- This piece is both the nut of a car scissor jack's screw and the hinge pin of one side joint.
- The screw is Tr12 × 2, right-hand, and crosses the hinge axis at its middle. It pulls with up to 25.6 kN.
- Two arms hinge on it. Their ears lie between 14.45 and 19.75 mm from the middle at front and back, with holes of 24.2 mm on one side and 15.2 mm on the other.
- At full height a tube round the screw, 15 mm outside and 12.2 mm inside, runs against it 9 mm from the axis with up to 14.4 kN, and so stops the travel.
- It must stay in the ears for good and let the arms swing through 53 degrees.
- The thread is greased but seldom used.
- Yearly number: 200,000.

Thread length matters most here, so the 24 mm body keeps its full depth on the far side and has just one flat, for the tube. At 9 mm from the axis that flat is 15.9 mm wide and takes the tube's whole 15 mm end.

From flat to back there are 21 mm. Less the countersunk mouths, about nine and a half turns engage. They bear 25.6 kN on some 310 mm², or 83 MPa. That would wear out a machine's nut, but it will do for a greased jack used a few times.

The piece is cold-headed from 23MnB4, cross-drilled, countersunk and tapped. It is hardened only round the thread, because the 15 mm tail must stay soft: its hollow end is flared to 17 mm at assembly. The 26 mm flange holds the other side. The drilled middle bends at 12.8 kN × 13.6 mm / 421 mm³, or 413 MPa in tension, and needs a load test.

The part in CadQuery (millimetres):

```python
"""Nut trunnion."""

import cadquery as cq

PLAY = 0.3  # between walls
ARM_T = 2.5
LOWER_W = 39.5
UPPER_W = LOWER_W - 2 * (ARM_T + PLAY)
EDGE_R = 0.5
TRUNNION_D, TAIL_D = 24, 15
SHOULDER_Y = UPPER_W / 2 - ARM_T - PLAY / 2
FLANGE_D, FLANGE_H, DISH_D, DISH_H = 26, 3, 16, 2
FLARE_D, FLARE_H, CONE_D, CONE_H = 17, 2.2, 13, 4.5
NUT_FLAT = 9  # the flat that the sleeve meets, from the nut's axis
THREAD_D = 12
NUT_MOUTH = 12.5


def rim(radius, z):
    """A test for the circular edge of this radius at this height."""
    return lambda e: abs(e.radius() - radius) < 0.01 and abs(e.Center().z - z) < 0.01


def trunnion():
    """A trunnion along z, its dished flange up and its hollow tail flared."""
    face = (LOWER_W + PLAY) / 2
    top, end = face + FLANGE_H, -face - FLARE_H
    profile = [
        (0, top - DISH_H),
        (DISH_D / 2 - EDGE_R, top - DISH_H),
        (DISH_D / 2, top),
        (FLANGE_D / 2, top),
        (FLANGE_D / 2, face),
        (TRUNNION_D / 2, face),
        (TRUNNION_D / 2, -SHOULDER_Y),
        (TAIL_D / 2, -SHOULDER_Y),
        (TAIL_D / 2, -face),
        (FLARE_D / 2, -face),
        (FLARE_D / 2, end),
        (CONE_D / 2, end),
        (0, CONE_H - FLARE_H - face),
    ]
    return (
        cq.Workplane("XZ")
        .polyline(profile)
        .close()
        .revolve(360, (0, 0, 0), (0, 1, 0))
        .edges("%CIRCLE")
        .filter(rim(DISH_D / 2 - EDGE_R, top - DISH_H))
        .fillet(EDGE_R)
        .edges("%CIRCLE")
        .filter(rim(FLANGE_D / 2, top))
        .fillet(EDGE_R)
        .edges("%CIRCLE")
        .filter(rim(TRUNNION_D / 2, -SHOULDER_Y))
        .fillet(EDGE_R)
        .edges("%CIRCLE")
        .filter(rim(FLARE_D / 2, end))
        .fillet(2 * EDGE_R)
    )


# Flat between the ears, for the sleeve
flat = (
    cq.Workplane("XY")
    .box(TRUNNION_D, TRUNNION_D, UPPER_W - 2 * ARM_T)
    .translate((-NUT_FLAT - TRUNNION_D / 2, 0, 0))
)

nut = (
    trunnion()
    .cut(flat)
    .copyWorkplane(cq.Workplane("YZ", origin=(TRUNNION_D / 2, 0, 0)))
    .pushPoints([(0, 0)])
    .cskHole(THREAD_D, NUT_MOUTH, 90)
    .copyWorkplane(cq.Workplane("ZY", origin=(-NUT_FLAT, 0, 0)))
    .pushPoints([(0, 0)])
    .cskHole(THREAD_D, NUT_MOUTH, 90)
)

result = nut
```
